This part is the outer face and both long sides of a laboratory freezer's door. Positions are from the middle of the bottom edge, seen from the front.

- Door: 747 mm wide, 1,602 mm high, 45 mm deep at the sides.
- Foam is poured behind the face and bonds to it. Separate plastic parts close the top and bottom.
- At the back, a gasket retainer ends 5.8 mm short of each side. Lap it by at least 4 mm.
- Lock barrel: 19 mm across, with upright flats 16 mm apart, 286 mm left and 1,573 mm up. It must not turn. A 19 mm blanking plug sits 286 mm right at the same height.
- Display: body 64 x 48 mm, centred 1,539 mm up, under a 102 mm square bezel.
- Two handle bases, each on two M4 screws 24.8 mm apart, one above the other. They are 347.5 mm left, centred 1,029 and 1,277 mm up.
- Under 7 kg; wiped with 70% ethanol.
- 3,000 a year.

The face needs a flat, wipeable surface that foam can bond to, at 3,000 a year. That suits painted DC01 sheet, laser-cut and folded without a press tool.

Foam backs nearly all of the face, so the sheet can be thin. At 0.6 mm it weighs about 0.85 m x 1.60 m x 0.6 mm x 7,850 kg/m³ = 6.4 kg, inside the limit.

Four bends run the full height. They form the 45 mm sides and a 10 mm return at the back of each, which laps the gasket retainer by 4.2 mm. The ends stay open for the plastic parts, so there are no folded corners to close.

The lock's hole is 19.2 mm with flats 16.2 mm apart, which keep the barrel from turning with the key. The plug's hole is plain. The display's opening is 68 x 52 mm. That leaves 2 mm round its body, and the bezel covers the edge by at least 17 mm. Four 4.5 mm holes pass the handle screws.

The part in build123d (millimetres):

```python
"""Door skin. The middle of its bottom edge is at x = 0, z = 173; its outer face is at y = -57 and looks toward -Y."""

from build123d import *

X = Vector(1, 0, 0)
Y = Vector(0, 1, 0)
SIDES, CUT = (-1, 1), Mode.SUBTRACT
HALF = 373.5
SKIN = 0.6
SKIN_R = 1.5
FRONT = -57
REAR = -12
DOOR_LOW = 173
DOOR_TOP = 1775
RETURN = 10
LOCK_X = 286
LOCK_Z = 1746
BEZEL_Z = 1712
SCREEN_W = 50
SCREEN_H = 38
HANDLE_Z = 1326
ARM_PITCH = 248
FOOT_SCREWS = [(26, -2.8, 12.4 * s) for s in SIDES]
ARMS = [Vector(-HALF, FRONT, HANDLE_Z + s * ARM_PITCH / 2) for s in SIDES]


def seat(at, out):
    """The place of a piece whose z axis points along out."""
    return Plane(Vector(at), x_dir=Y if abs(out.X) == 1 else X - out * out.X, z_dir=out).location


def pins(starts, way, d, length, mode=Mode.ADD):
    with Locations(*[seat(at, way) for at in starts]):
        Cylinder(d / 2, length, align=(Align.CENTER, Align.CENTER, Align.MIN), mode=mode)


def holes(places, axis, d, reach=8):
    pins([Vector(at) - axis * reach for at in places], axis, d, 2 * reach, CUT)


def mirrored(half):
    return half + [(-u, v) for u, v in reversed(half)]


def folded(plane, middle, t, span, r=SKIN_R):
    """Sheet folded along a middle line, with inside radius r, between two offsets of the plane."""
    with BuildPart() as part:
        with BuildSketch(plane.offset(span[0])):
            with BuildLine():
                FilletPolyline(*middle, radius=r + t / 2)
            trace(line_width=t)
        extrude(amount=span[1] - span[0], dir=plane.z_dir)
    return part.part


m = SKIN / 2
with BuildPart() as skin:
    add(folded(Plane.XY, mirrored([(HALF - RETURN, REAR - m), (HALF - m, REAR - m), (HALF - m, FRONT + m)]), SKIN, (DOOR_LOW, DOOR_TOP)))
    with BuildSketch(Plane.XZ.offset(-FRONT)):
        with Locations((-LOCK_X, LOCK_Z)):  # two flats keep the lock from turning
            Circle(9.6)
            Rectangle(16.2, 20, mode=Mode.INTERSECT)
        with Locations((LOCK_X, LOCK_Z)):
            Circle(9.6)
        with Locations((0, BEZEL_Z)):
            RectangleRounded(SCREEN_W + 18, SCREEN_H + 14, 2)
    extrude(amount=-SKIN, mode=CUT)
    holes([arm + at for arm in ARMS for at in FOOT_SCREWS], Y, 4.5)

result = skin.part
```
